- Holds three screw-on antennas at the tail of a drone, pointing apart, and gives way in a crash.
- Sits on two 6 mm posts, 17 mm each side of the centre line. Positions are measured from midway between them.
- A flat plate lies across the post tops and ends 9 mm behind them. The mount has the top 11 mm of post below that plate. A soft part 24.4 mm high fills the rest of the 35 mm posts.
- Behind the plate, the mount may rise up to 12 mm above the plate's underside.
- Antenna jacks: SMA, 1/4-36 thread, 8 mm hexagon body, fitted from below. They must not turn when an antenna is screwed on.
- Pushed on by hand; no loose hardware.
- Outdoors; 1,000 a year.

To flex in a crash and grip bare posts, the mount is moulded in TPU. Its 5.8 mm bores stretch over the 6 mm posts, and the plate above presses it down.

Two legs 11 mm high pass under the plate. Behind the plate's end they carry a crown, whose front edge is 15.5 mm behind the posts and rises 5 mm above the plate's underside. The crown has three faces. All lean back 15°, and the outer two also lean 20° sideways, which spreads the antennas.

Each face has a 6.6 mm hole through a 2.5 mm panel. Under the panel, a hexagon pocket 8.1 mm across flats keeps the jack from turning. The space below the crown is open, so that jack and cable can be fitted.

The outside has 1° of draft. Pockets 8.5 mm deep in the undersides of the legs keep the walls even, so that they cool alike.

The part in CadQuery (millimetres):

```python
"""Antenna mount."""

import math
import cadquery as cq

LEAD_IN = 0.4  # at the mouths of the soft pieces' bores
DRAFT = 1  # the TPU pieces are moulded, since the shop prints no TPU


def pair(x, y):
    """A place and its mirror image in the centre line."""
    return [(x, y), (-x, y)]


TAIL_POST = (17, 161)
POST_D = 6
SLEEVES = pair(TAIL_POST[0], 0)
SLEEVE_BORE = POST_D - 0.2
MOUNT_H = 11  # from its underside to the top plate
RECESS_Y, RECESS_W = 14.5, 13  # the back of the recess between the legs; this wall leans with the sockets
MOUNT_OUTLINE = [(7, 30, 0.5), (8, 28.5, 2), (18.5, 26, 5), (22.5, 3, 6), (22, -5.5, 4), (12, -5.5, 4), (10, 5.5, 3), (RECESS_W / 2, RECESS_Y, 0.5)]
LEG_POCKET, LEG_POCKET_H = [(13, 5.5, 1.5), (19, 5.5, 1.5), (18, 12.5, 1.5), (10, 12.5, 1.5)], 8.5  # from below, for even walls
HEAD_Y, HEAD_RISE, HEAD_W = 15.5, 5, 14  # the crown's front edge, its height over the legs, the middle face's width
HEAD_BACK_TILT, HEAD_SIDE_TILT = 15, 20
HEAD_T, HEAD_WALL = 5, 3  # the crown's thickness, and from its front edge to the back of the wall that it stands on, which is 2.7 thick
SOCKET_D = 6.6  # SMA bulkhead standard, 1/4-36
SOCKET_HEX, SOCKET_PANEL_T = 8.1, 2.5  # a pocket under the panel keeps the jack's 8 mm hexagon from turning
MID_SOCKET_AT, SIDE_SOCKET_AT = 9, (6.5, 7.5)  # on their faces, from the front edge


def both_sides(half):
    """A closed outline from its right half."""
    return half + [(-x, y, r) for x, y, r in reversed(half) if x]


def rounded(corners):
    """The face inside corners (x, y, radius)."""
    outline = cq.Wire.makePolygon([cq.Vector(x, y, 0) for x, y, _ in corners], close=True)
    shape = cq.Sketch().face(outline)
    for x, y, r in corners:
        shape = shape.reset().vertices(cq.selectors.NearestToPointSelector((x, y, 0))).fillet(r)
    return shape.reset()


def with_twin(corners):
    """A window and its twin on the other side."""
    return [rounded(corners), rounded([(-x, y, r) for x, y, r in corners])]


def drafted(face, height):
    """A face extruded upward, with its walls leaning in."""
    return cq.Workplane("XY").placeSketch(face).extrude(height, taper=DRAFT)


def head_faces():
    """The three faces of the antenna mount's crown: middle, right, left."""
    back = cq.Location((0, HEAD_Y, MOUNT_H + HEAD_RISE), (-HEAD_BACK_TILT, 0, 0))
    return [back] + [back * cq.Location((side * HEAD_W / 2, 0, 0), (0, side * HEAD_SIDE_TILT, 0)) for side in (1, -1)]


def mount_body():
    """The antenna mount's outside, before it is hollowed."""
    across = 4 * TAIL_POST[0]
    foot_y = RECESS_Y - MOUNT_H * math.tan(math.radians(HEAD_BACK_TILT))
    recess_wall = (  # the recess's leaning wall
        cq.Workplane("YZ")
        .polyline([(foot_y, 0), (HEAD_Y, 0), (HEAD_Y, MOUNT_H), (RECESS_Y, MOUNT_H)])
        .close()
        .extrude(RECESS_W, both=True)
    )
    over_legs = (  # the legs pass under the top plate
        cq.Workplane("YZ", origin=(0, HEAD_Y, MOUNT_H))
        .polyline([(0, 0), (across * math.tan(math.radians(DRAFT)), across), (-across, 0)])
        .close()
        .extrude(across, both=True)
    )
    body = drafted(rounded(both_sides(MOUNT_OUTLINE)), MOUNT_H + HEAD_RISE).union(recess_wall).cut(over_legs)
    for face in head_faces():
        body = body.cut(cq.Workplane(cq.Plane(face)).box(across, across, MOUNT_H, centered=(True, False, False)))
    return body


def socket_faces():
    """The mouths of the three antenna sockets."""
    middle, right, left = head_faces()
    x, y = SIDE_SOCKET_AT
    return [middle * cq.Location((0, MID_SOCKET_AT, 0)), right * cq.Location((x, y, 0)), left * cq.Location((-x, y, 0))]


def mount_hollow():
    """Room for the connectors under the crown."""
    middle, right, left = head_faces()
    across = 4 * TAIL_POST[0]
    corner = middle * cq.Location((0, HEAD_WALL, -HEAD_T - across))
    hollow = cq.Workplane(cq.Plane(corner)).box(across, across, across, centered=(True, False, False))
    for face in (right, left):
        hollow = hollow.cut(
            cq.Workplane(cq.Plane(face))
            .workplane(offset=-HEAD_T)
            .box(4 * across, 4 * across, across, centered=(True, True, False))
        )
    return hollow


mount = mount_body().cut(mount_hollow())
for pocket in with_twin(LEG_POCKET):
    mount = mount.cut(drafted(pocket, LEG_POCKET_H))
for face in socket_faces():
    panel = cq.Workplane(cq.Plane(face))
    mount = mount.cut(panel.circle(SOCKET_D / 2).extrude(-HEAD_T))
    mount = mount.cut(
        panel.workplane(offset=-SOCKET_PANEL_T)
        .polygon(6, SOCKET_HEX / math.cos(math.radians(30)))
        .extrude(-HEAD_T)
    )
mount = (
    mount.copyWorkplane(cq.Workplane("XY").workplane(invert=True))  # from below
    .pushPoints(SLEEVES)
    .cskHole(SLEEVE_BORE, SLEEVE_BORE + 2 * LEAD_IN, 90)
)

result = mount
```
